A lifting motor has to sit square on the end of a round drone arm, in 900 places a year. The arm is a 40 mm tube; take the point where the rotor's axis crosses the tube's as datum, with the tube ending 45 beyond it and a controller box ending 76 before it. The motor's foot is 106 mm across, with a pilot of 40 x 1.5 mm, M4 threads at 19 along and 33 across on each side of the axis, and a shaft retainer, 20 across, that reaches 4.5 below the foot and turns. Peak lift is 255 N and peak torque 11 N m, outdoors. The motor must not roll or creep on the tube.

The section is the same along the whole length: a ring, a flat top and a pinch lug. I have it extruded in 6061 and saw it into 90 mm lengths, which saves milling most of a block away. Then it is bored, faced, drilled and slit.

The ring is 47 mm outside with a 40.2 mm seat, and two M4 screws 60 mm apart draw the 1.6 mm slit shut. Friction alone could let it roll, so two 4.2 mm holes on each side take rivets into the tube.

The motor's face lies 26 mm over the tube's axis. The retainer then turns at 21.5, 1.5 mm above the tube, in a 26 mm well that opens into the seat. The top is 80 mm wide and 5 thick, trimmed to the motor's 106 mm circle, and its screws come up from below. The pilot's recess is 1.8 mm deep, 0.3 more than the pilot, so that the motor seats on its foot alone.

The model, in FreeCAD:

```python
"""Motor mount."""

import math
import FreeCAD as App
import Part
from FreeCAD import Vector

X = Vector(1, 0, 0)
Y = Vector(0, 1, 0)
Z = Vector(0, 0, 1)
SIDES = (1, -1)
CORNERS = [(1, 1), (-1, 1), (-1, -1), (1, -1)]
LEAD = 0.5  # lead-in at both ends of the tube's seat
CLEAR = {3: 3.4, 4: 4.5, 5: 5.5, 6: 6.5, 8: 8.5, 10: 10.5}
TUBE_SEAT = 40.2
RIVET_HOLE = 4.2
LUG_HALF, LUG_DROP, LUG_FILLET, LUG_CORNER = 8, 31, 6.5, 2
PINCH_DROP, PINCH_SPOT, SLIT = 26, 8, 1.6
MOUNT_LENGTH, MOUNT_D, MOUNT_HALF, MOUNT_TOP, MOUNT_FLANGE = 90, 47, 40, 26, 5
MOUNT_PINCHES, MOUNT_RIVETS = (-30, 30), (-34, 2)
FOOT_SCREWS = [(sx * 19, sy * 33) for sx, sy in CORNERS]
PILOT_D, PILOT_H, RETAINER_WELL = 40, 1.5, 26
PILOT_RELIEF = 0.3  # under the pilot, so that the motor seats on its foot alone
PILOT_RECESS = PILOT_H + PILOT_RELIEF
BASE_D = 106


def hole(at, along, d, depth):
    """A cutter that starts 2 mm outside the point and goes to the depth along the way."""
    return Part.makeCylinder(d / 2, depth + 2, at - along * 2, along)


def line(start, end):
    return Part.LineSegment(start, end).toShape()


def arc(centre, start, end):
    """The shorter arc about the centre."""
    a, b = start - centre, end - centre
    middle = centre + (a + b).normalize() * a.Length
    return Part.Arc(start, middle, end).toShape()


def section_side(s):
    """One side of the mount's section, from the top of the flange down to the foot of the lug."""
    under = MOUNT_TOP - MOUNT_FLANGE
    r = MOUNT_D / 2
    reach = r + LUG_FILLET
    # centres of the fillets under the flange and beside the lug, and of the lug's corner
    upper = Vector(0, s * math.sqrt(reach ** 2 - (under - LUG_FILLET) ** 2), under - LUG_FILLET)
    lower = Vector(0, s * (LUG_HALF + LUG_FILLET), -math.sqrt(reach ** 2 - (LUG_HALF + LUG_FILLET) ** 2))
    corner = Vector(0, s * (LUG_HALF - LUG_CORNER), LUG_CORNER - LUG_DROP)
    points = [Vector(0, s * MOUNT_HALF, MOUNT_TOP),
              Vector(0, s * MOUNT_HALF, under),
              Vector(0, upper.y, under),
              upper * (r / reach),
              lower * (r / reach),
              Vector(0, s * LUG_HALF, lower.z),
              Vector(0, s * LUG_HALF, corner.z),
              Vector(0, corner.y, -LUG_DROP)]
    return [line(points[0], points[1]),
            line(points[1], points[2]),
            arc(upper, points[2], points[3]),
            arc(Vector(0, 0, 0), points[3], points[4]),
            arc(lower, points[4], points[5]),
            line(points[5], points[6]),
            arc(corner, points[6], points[7])]


def mount_section():
    """Section of the ring with its pinch lug below and its flange on top, seen along the tube."""
    foot = LUG_HALF - LUG_CORNER
    top = line(Vector(0, -MOUNT_HALF, MOUNT_TOP), Vector(0, MOUNT_HALF, MOUNT_TOP))
    bottom = line(Vector(0, foot, -LUG_DROP), Vector(0, -foot, -LUG_DROP))
    right, left = [section_side(s) for s in SIDES]
    return Part.Face(Part.Wire([top] + right + [bottom] + left[::-1]))


def tube_seat(start, end):
    r = TUBE_SEAT / 2
    profile = [(start, 0), (start, r + LEAD), (start + LEAD, r), (end - LEAD, r), (end, r + LEAD), (end, 0), (start, 0)]
    face = Part.Face(Part.makePolygon([Vector(x, y, 0) for x, y in profile]))
    return face.revolve(Vector(0, 0, 0), X, 360)


def pinch(places, start, end):
    """The slit under a seat, and the holes of the screws that draw it shut."""
    cutters = [Part.makeBox(end - start, SLIT, LUG_DROP, Vector(start, -SLIT / 2, -LUG_DROP - 1))]
    for x in places:
        cutters += [hole(Vector(x, LUG_HALF + 4, -PINCH_DROP), -Y, PINCH_SPOT, 4),
                    hole(Vector(x, LUG_HALF, -PINCH_DROP), -Y, CLEAR[4], LUG_HALF),
                    hole(Vector(x, 0, -PINCH_DROP), -Y, 4, LUG_HALF + 2)]
    return cutters


def side_holes(places, diameter, d, depth):
    return [hole(Vector(x, s * diameter / 2, 0), Y * -s, d, depth) for x in places for s in SIDES]


mount = mount_section().translated(Vector(-MOUNT_LENGTH / 2, 0, 0)).extrude(X * MOUNT_LENGTH)
mount = mount.common(Part.makeCylinder(BASE_D / 2, 4 * LUG_DROP, Vector(0, 0, -2 * LUG_DROP)))

cutters = [tube_seat(-MOUNT_LENGTH / 2, MOUNT_LENGTH / 2)]
cutters += pinch(MOUNT_PINCHES, -MOUNT_LENGTH / 2, MOUNT_LENGTH / 2)
cutters += [hole(Vector(0, 0, MOUNT_TOP), -Z, PILOT_D, PILOT_RECESS),
            hole(Vector(0, 0, MOUNT_TOP), -Z, RETAINER_WELL, 12)]
cutters += [hole(Vector(x, y, MOUNT_TOP), -Z, CLEAR[4], MOUNT_FLANGE + 1) for x, y in FOOT_SCREWS]
cutters += side_holes(MOUNT_RIVETS, MOUNT_D, RIVET_HOLE, 6)
for cutter in cutters:
    mount = mount.cut(cutter)

result = mount.removeSplitter()
Part.show(result)
```
